- Fixes a leaning tray pillar to the deck of a serving robot. The same piece must fit left and right.
- Datum: deck surface, outer face of the upright, middle of the length.
- Pillar: a 40 x 12 mm bar against the outer face. Two 6 mm dowels stick out of it, 25 and 67 mm up; it is lowered in from above, and they set its height and lean. Four M6 x 20 screws come from outside, ±11 mm along, 35 and 61 mm up.
- Deck posts, M6: 45.5 mm inward, 115 mm behind and 98 mm ahead of the middle.
- Cross beam below the deck, M6: 24.5 and 48.5 mm inward, ±11 mm along.
- A spacer with an M4 stud: 14.5 mm inward, 100 mm behind.
- Two 4 mm gussets, 48 mm wide and 62 mm high, stand inside the corner, ±23 mm along.
- Load: 300 N down, 48 N m sideways.
- 6,000 a year.

One bend makes both faces, so the foot is laser cut from 5 mm S235 and folded. The gussets are welded in before zinc plating.

The sole is 58 x 256 mm and reaches both deck posts. The post and spacer holes are repeated at both ends, so the foot can be turned round for the other side.

A tongue, 62 mm wide and 74 mm high, carries the pillar. Its open slot is 6.1 mm wide: the lower dowel rests on the slot's end and the upper one sets the lean. A 14 mm wide V at the top guides them in. The four M6 threads are cut in the tongue itself, because the screws come from outside.

Alone, the tongue would see 48 N m on about 183 mm³ at a screw row, or 262 MPa, above the 235 MPa yield. The gussets take that bending. Beside the tongue, the upright continues as a 24 mm rib that stiffens the sole.

CAD program (build123d, mm):

```python
"""Pillar foot."""

import math
from build123d import *

SIDES = (1, -1)  # the robot's left (+x) and right
WALL = 2.5  # moulded covers
K_FACTOR = 0.38
BRUSH_R = 0.4  # outlines of blanks that are too large to tumble are brushed round
CLEAR = {3: 3.4, 4: 4.5, 5: 5.5, 6: 6.6}  # clearance holes to ISO 273


def grid(dx, dy, x=0, y=0):
    return [(x + i * dx / 2, y + j * dy / 2) for i in SIDES for j in SIDES]


SLOT_ROOF = 168
PILLAR_IN = 198
DECK_T = 3
DECK_TOP = SLOT_ROOF + DECK_T
FOOT_LUG_X = 186
HIGH_LUG_Y = 100
POST_X = 155
POST_ROWS = (115, -98)
FOOT_X, FOOT_W, FOOT_L, FOOT_T, FOOT_TOP = PILLAR_IN + WALL, 58, 256, 5, 245
FOOT_SCREWS, TONGUE_W, FOOT_RIB = grid(22, 26, 0, 219), 62, 24  # y, z
DOWEL_D = 6
DOWELS = (196, 238)
DOWEL_SLOT = 6.1
SOLE_SCREWS = grid(24, 22, 164)


def tan(angle):
    return math.tan(math.radians(angle))


def facing(point, direction):
    return Location(Plane(tuple(point), z_dir=tuple(direction)))


def outline(*corners):
    """A polygon; a third number rounds that corner."""
    with BuildSketch() as sketch:
        Polygon(*[c[:2] for c in corners], align=None)
        for c in corners:
            if len(c) > 2:
                fillet(sketch.vertices().sort_by_distance((c[0], c[1], 0))[0], c[2])
    return sketch.sketch


def pill(length, width, rotation=0):
    with BuildSketch() as sketch:
        SlotOverall(length, width, rotation=rotation)
    return sketch.sketch


def prism(sketch, axis, start, end):
    """A sketch in (y, z), (x, z) or (x, y), drawn out along the third axis."""
    plane, direction = {"x": (Plane.YZ.offset(start), (1, 0, 0)), "y": (Plane.XZ.offset(-start), (0, 1, 0)), "z": (Plane.XY.offset(start), (0, 0, 1))}[axis]
    with BuildPart() as part:
        extrude(plane * sketch, amount=end - start, dir=direction)
    return part.part


def block(x0, x1, y0, y1, z0, z1):
    return Solid.make_box(x1 - x0, y1 - y0, z1 - z0, Plane((x0, y0, z0)))


def holes(places, d, depth=None):
    """Drills the piece in hand along z of each place: right through, or so deep to both sides."""
    with Locations(*places):
        Cylinder(d / 2, 2 * (depth or 400), mode=Mode.SUBTRACT)


def bend_gain(t, angle=90):
    """What each leg gains over its length in the flat, at an inside radius of one thickness."""
    return 2 * t * tan(abs(angle) / 2) - math.radians(abs(angle)) * (1 + K_FACTOR) * t / 2


def folded(flat, t, bends, place, brushed=False):
    """Sheet metal. Each bend (from, to, angle) folds what lies to the right of its line; outer bends come first."""
    sheet = prism(flat, "z", 0, t)
    if brushed:
        sheet = sheet.fillet(BRUSH_R, [edge for side in sheet.faces().filter_by(Plane.XY) for edge in side.outer_wire().edges()])
    for a, b, angle in bends:
        line = Vector(b) - Vector(a)
        frame, half = Location(Plane(Vector(a), x_dir=line, z_dir=(0, 0, 1))), math.radians(abs(angle)) * (1 + K_FACTOR) * t / 2
        hinge, sheet = Axis((0, half, 2 * t if angle > 0 else -t), (-math.copysign(1, angle), 0, 0)), frame.inverse() * sheet
        flange = (Pos(0, 2 * half, 0) * (sheet & block(-0.1, line.length + 0.1, -300, -half, -300, 300))).rotate(hinge, abs(angle))
        section = Face(Wire.make_polygon([(0, half, 0), (line.length, half, 0), (line.length, half, t), (0, half, t)]))
        knuckle = Solid.revolve(section.fillet_2d(BRUSH_R, section.vertices()) if brushed else section, abs(angle), hinge)
        sheet = frame * (sheet - block(-0.1, line.length + 0.1, -300, half, -300, 300) + knuckle + flange)
    return place * sheet


def fold_x(x, y0, y1, angle):
    """The two bends at +x and -x that fold the outer ends."""
    return [((x, y0), (x, y1), angle), ((-x, y1), (-x, y0), angle)]


def foot_sheet():
    """The pillar's foot: its upright's outer face at x = 0, its sole at z = 0."""
    gain = bend_gain(FOOT_T)
    up = lambda z: z - DECK_TOP - 2 * gain
    rib, top = up(DECK_TOP + FOOT_RIB), up(FOOT_TOP)
    half = [(-FOOT_W, FOOT_L / 2, 6), (rib, FOOT_L / 2, 5), (rib, TONGUE_W / 2, 4), (top, TONGUE_W / 2, 4)]
    seat = up(DOWELS[0] - DOWEL_D / 2)
    with BuildSketch() as flat:
        add(outline(*half, *[(x, -y, r) for x, y, r in reversed(half)]))
        add(Pos(top, 0) * pill(2 * (top - seat), DOWEL_SLOT), mode=Mode.SUBTRACT)
        add(outline((top - 8, 0), (top + 1, -8), (top + 1, 8)), mode=Mode.SUBTRACT)  # lead-in
        with Locations(*[(x - FOOT_X, y) for x, y in [(POST_X, end * row) for row in POST_ROWS for end in SIDES] + SOLE_SCREWS]):  # one foot fits either side
            Circle(CLEAR[6] / 2, mode=Mode.SUBTRACT)
    return flat.sketch, FOOT_T, fold_x(-gain, -FOOT_L / 2, FOOT_L / 2, 90)[:1], Pos()


def foot_taps():
    return [facing((0, y, z - DECK_TOP), (1, 0, 0)) for y, z in FOOT_SCREWS]


SOLE_TAPS = [Pos(FOOT_LUG_X - FOOT_X, end * HIGH_LUG_Y, FOOT_T) for end in SIDES]

with BuildPart() as foot:
    add(folded(*foot_sheet()))
    holes(foot_taps(), 6, FOOT_T + 1)
    holes(SOLE_TAPS, 4, FOOT_T + 1)

result = foot.part
```
